Above the patient's back, a hoist mast splits into a fork. This piece leads from one mast tube out to one fork leg.

Measure from the mast's centre plane and from the floor. The mast tube is upright, 70 mm square, its centreline 35 mm out, and it ends at 1,660 mm. The fork leg is upright too, also 70 mm square, 185 mm out, and ends at 1,510 mm. All centrelines lie in one vertical plane, and the joints are welded. The hoist's hook carries 1,500 N, 478 mm ahead of that plane. It hangs off centre, so assume that one shoulder may take the whole moment. We build ten frames a year with two of these in each: 20 pieces.

Between the two ends lie 150 mm across and 150 mm up, so the tube runs at 45° and measures 212 mm on its centreline. It turns 45° out of the mast and 45° back into the leg. Both ends are therefore sawn at 22.5° and lean the same way, which makes the cuts parallel.

The hook's moment is 1,500 × 0.478 = 717 N m. On a tube at 45° it splits into 507 N m of bending and as much twist. In 70 mm S355 tube with a 1.5 mm wall, bending gives 507 / 9.2 cm³ = 55 MPa and twist about 36 MPa of shear. Both are low for this steel, even with one shoulder doing all the work.

The piece needs no holes. Turned round, it fits the other side.

CAD program (build123d, mm):

```python
"""Fork shoulder, drawn lying along x: x = 0 is the middle of its joint with the fork leg, and the mast's end is at +x. On the mast, y points down and inward at 45 degrees."""

from collections import namedtuple
from math import hypot, radians, tan
from build123d import *

TUBE, TUBE_CORNER = 70, 3
HALF = TUBE / 2
LIGHT_WALL = 1.5
FORK_X = 185
PITCH = {3: 0.5, 4: 0.7, 5: 0.8, 6: 1, 8: 1.25, 10: 1.5, 16: 2}
TAP_DRILL = {3: 2.5, 4: 3.3, 5: 4.2, 6: 5, 8: 6.8, 10: 8.5, 16: 14}


def aim(at, way):
    """A place whose z axis points the given way."""
    return Location(Plane(origin=at, z_dir=way))


def cut_holes(bores):
    """Cuts holes into the part that is being built; a blind thread has three pitches of core hole under it."""
    below = (Align.CENTER, Align.CENTER, Align.MIN)
    for bore in bores:
        with Locations(aim(bore.at, bore.way)):
            Cylinder(bore.d / 2, bore.depth, align=below, mode=Mode.SUBTRACT)
            if bore.kind == "tap" and not bore.through:
                Cylinder(TAP_DRILL[bore.d] / 2, bore.depth + 3 * PITCH[bore.d], align=below, mode=Mode.SUBTRACT)
            if bore.mouth:
                Cone(bore.mouth / 2, bore.d / 2 - 0.5, (bore.mouth - bore.d) / 2 + 0.5, align=below, mode=Mode.SUBTRACT)


Cut = namedtuple("Cut", "length wall start end holes", defaults=((0, 0), (0, 0), ()))
EIGHTH = 22.5
FORK_SHOULDER = Cut(hypot(FORK_X - HALF, FORK_X - HALF), LIGHT_WALL, (EIGHTH, 0), (EIGHTH, 0))
cut = FORK_SHOULDER

with BuildPart() as tube:
    with BuildSketch(Plane.YZ.offset(-TUBE)):
        RectangleRounded(TUBE, TUBE, TUBE_CORNER)
        RectangleRounded(TUBE - 2 * cut.wall, TUBE - 2 * cut.wall, TUBE_CORNER - cut.wall, mode=Mode.SUBTRACT)
    extrude(amount=cut.length + 2 * TUBE)
    for x, (mitre, bevel), keep in ((0, cut.start, Keep.TOP), (cut.length, cut.end, Keep.BOTTOM)):
        split(bisect_by=Plane((x, 0, 0), z_dir=(1, -tan(radians(mitre)), -tan(radians(bevel)))), keep=keep)
    cut_holes(cut.holes)

result = tube.part
```
